Three lamps on a circuit board tell a technician how a power module is doing, but they sit inside the case and shine sideways. This part brings their light to the front panel.

Datum: the case's middle and front edge; x to the right, y back, z up, in mm.
- Lamps at y 7 and z 24.7, 19.62 and 14.54, on a board face at x 14.55, shining toward -x. Stay 1.5 clear of that face.
- Panel: three holes of 2.2 at x -9 and the same heights. They run forward from a seat at y -3.5 to the ends of small collars at y -6.4. The panel's face around the collars is at about y -6.65.
- Each lamp must light only its own hole.
- It is fitted to the panel from behind, as one piece.
- No load; air up to about 50 °C.
- 40,000 a year.

Clear polycarbonate, moulded in a polished two-plate tool, suits a single piece with three light paths. Each path starts as a channel 3.8 mm high and 3 mm deep, 1.5 mm from the board. It runs across to x -10.9, where a 45 degree face turns the light forward. Polycarbonate reflects totally beyond asin(1 / 1.585) = 39 degrees, so that face needs no coating.

A round pin then runs forward, tapering from 3.6 to about 3 mm for release. At y -3.5 it steps down to a 2 mm tip, which narrows to 1.9 mm and leaves 0.1 to 0.15 mm all round in the hole. The step rests on the panel's seat and can be glued there. The tip ends 0.1 mm proud of its collar and about 0.15 mm behind the face around it, with a rounded end.

The channels stand 5.08 mm apart, so at least 1.28 mm of air separates them. Only a web 3.8 mm wide and 1.5 mm thick joins them, which limits the light that strays between lamps.

The tool parts at the channels' front face. Without draft, the sides and ends of the channels, the sides of the web and the 2 mm tips would drag on the polished steel. They have 1 degree, which is 0.05 mm a side over 3 mm: the channels and web narrow toward the back, the tips toward the front.

The part in OpenSCAD (millimetres):

```openscad
// Light pipe. Three channels; each turns a board lamp's light forward at a 45 degree mirror.

$fn = 96;

WIDTH = 42.5;
SHEET = 0.8;
SIDE = WIDTH / 2;
INNER = SIDE - SHEET;
CORNER = 0.5;
DRAFT = 1;
PLAY = 0.1;
LAMP_X = -9;
PIPE_D = 2.2;
PIPE_TIP = -6.5;
LAMPS = [for (i = [0:2]) 24.7 - 5.08 * i];  // alarm, warning, power
// from the board's lamps to the face
LAMP_Y = 7;
PIPE_SEAT = -3.5;
CHANNEL = 3.8;
CHANNEL_DEPTH = 3;
PIPE_GAP = 1.5;
ROOM = 35;
BOARD_X = ROOM - INNER;  // the parts' side

front = LAMP_Y - CHANNEL_DEPTH / 2;
back = LAMP_Y + CHANNEL_DEPTH / 2;
foot = BOARD_X - PIPE_GAP;
heel = LAMP_X - CHANNEL / 2;

eps = 0.01;

// A block, size [x, z], that narrows from y = 0 toward the back
module drafted(size, depth) {
    rotate([-90, 0, 0])
        linear_extrude(depth, scale = [for (s = size) 1 - 2 * depth * tan(DRAFT) / s])
            square(size, center = true);
}

// The tool parts at the channels' front: channels and web narrow toward the back, pins and tips toward the front
module channel() {
    difference() {
        translate([(heel + foot) / 2, front, 0])
            drafted([foot - heel, CHANNEL], CHANNEL_DEPTH);
        mirror_cut();
    }
}

module mirror_cut() {
    linear_extrude(2 * CHANNEL, center = true)
        polygon([
            [heel - CORNER, front],
            [heel + CHANNEL_DEPTH, back + CORNER],
            [heel - CORNER, back + CORNER]
        ]);
}

// A pin with its rounded tip, from the channel's front forward
module pin() {
    pin_r = CHANNEL / 2 - PLAY;
    pin_h = front - PIPE_SEAT;
    tip_r = PIPE_D / 2 - PLAY;
    tip_h = PIPE_SEAT - PIPE_TIP;
    fillet = PIPE_D / 3;
    // centre of the fillet, tangent to the drafted side and the end face
    fillet_h = tip_h - fillet;
    fillet_x = tip_r - (fillet + fillet_h * sin(DRAFT)) / cos(DRAFT);
    steps = 24;

    rotate([90, 0, 0])
        rotate_extrude()
            polygon(concat(
                [
                    [0, -eps],
                    [pin_r, -eps],
                    [pin_r, 0],
                    [pin_r - pin_h * tan(2 * DRAFT), pin_h],
                    [tip_r, pin_h]
                ],
                [for (i = [0:steps])
                    let (a = DRAFT + (90 - DRAFT) * i / steps)
                    [fillet_x + fillet * cos(a), pin_h + fillet_h + fillet * sin(a)]],
                [[0, pin_h + tip_h]]
            ));
}

module web() {
    translate([CHANNEL / 2, front, (LAMPS[0] + LAMPS[2]) / 2])
        drafted([CHANNEL, LAMPS[0] - LAMPS[2]], LAMP_Y - front);
}

union() {
    for (z = LAMPS) {
        translate([0, 0, z]) channel();
        translate([LAMP_X, front, z]) pin();
    }
    web();
}
```
